Design the pinion for the motor of a toy quadcopter's rotor: 1.18 mN·m at 36,600 rpm, dry, in one direction. It grips the motor's knurled shaft, 1.0 mm across and 5 mm long. From the motor's end face, a 3 mm nose stands out 0.5 mm, and the mating acetal wheel's teeth run from 1.35 to 2.95 mm. That wheel has 62 teeth of module 0.4 at 20°, with no profile shift, 14.6 mm from the motor's axis; the ratio is 6.2 to 1. Motor and pinion are fitted together through a 5.9 mm hole, and the wheel has 0.3 mm of end float. Yearly need: 400,000.

The ratio fixes 10 teeth, few enough to be undercut in standard form. Standard centres would be 14.4 mm, so the given 14.6 mm allows a shift of 0.5 modules. This thickens the roots and leaves 1.2 mm of wall between root and bore. The tips are slightly shortened, and the outside is 5.1 mm, which passes the 5.9 mm hole.

The load is 1.18 / 2.03 = 0.58 N on the teeth. PA6 carries that, and as a different plastic from the acetal wheel it runs dry against it.

At 2.8 mm the pinion is wider than the wheel by more than 0.5 mm on each side, so the end float never takes the mesh off its face. It starts 0.2 mm clear of the motor's nose. The 0.98 mm bore is pressed on the knurl, with a small lead-in. Teeth and bore are moulded in one shot.

CAD program (CadQuery, mm):

```python
"""Pinion. The motor's end face is at z = -5.1, and its shaft points down, to -z."""

import math
import cadquery as cq

MODULE = 0.4
PRESSURE_ANGLE = 20
PINION_THINNING = 0.03
PINION_TEETH = 10
PINION_SHIFT = 0.5
PINION_ADDENDUM = 0.9
MOTOR_SHAFT_D = 1.0
PINION_PRESS = 0.02
PINION_Z, PINION_W = -8.6, 2.8


def polar(r, angle):
    return r * math.cos(math.radians(angle)), r * math.sin(math.radians(angle))


def toothed(teeth, shift, addendum, thinning, z):
    """The outline of an involute spur gear with a tooth on +x."""
    pitch = MODULE * teeth / 2
    base = pitch * math.cos(math.radians(PRESSURE_ANGLE))
    tip, root = pitch + MODULE * (addendum + shift), pitch - MODULE * (1.25 - shift)
    involute = lambda r: math.tan(a := math.acos(base / r)) - a
    thick = MODULE * (math.pi / 2 + 2 * shift * math.tan(math.radians(PRESSURE_ANGLE))) - thinning
    half = lambda r: math.degrees(thick / (2 * pitch) + involute(pitch) - involute(max(r, base)))
    radii = [root, *(base + (tip - base) * k / 4 for k in range(5))]

    outline = cq.Workplane("XY", origin=(0, 0, z)).moveTo(*polar(root, -half(root)))
    for k in range(teeth):
        angle = 360 * k / teeth
        if k > 0:
            outline = outline.lineTo(*polar(root, angle - half(root)))
        outline = (
            outline
            .spline([polar(r, angle - half(r)) for r in radii[1:]], includeCurrent=True)
            .threePointArc(polar(tip, angle), polar(tip, angle + half(tip)))
            .spline([polar(r, angle + half(r)) for r in radii[-2::-1]], includeCurrent=True)
        )
    return outline.close()


def make_pinion():
    return (
        toothed(PINION_TEETH, PINION_SHIFT, PINION_ADDENDUM, PINION_THINNING, PINION_Z)
        .extrude(PINION_W)
        .faces(">Z").workplane(origin=(0, 0, 0))
        .hole(MOTOR_SHAFT_D - PINION_PRESS)
        .faces(">Z").edges(cq.selectors.RadiusNthSelector(0))
        .chamfer(0.15)
    )


result = make_pinion()
```
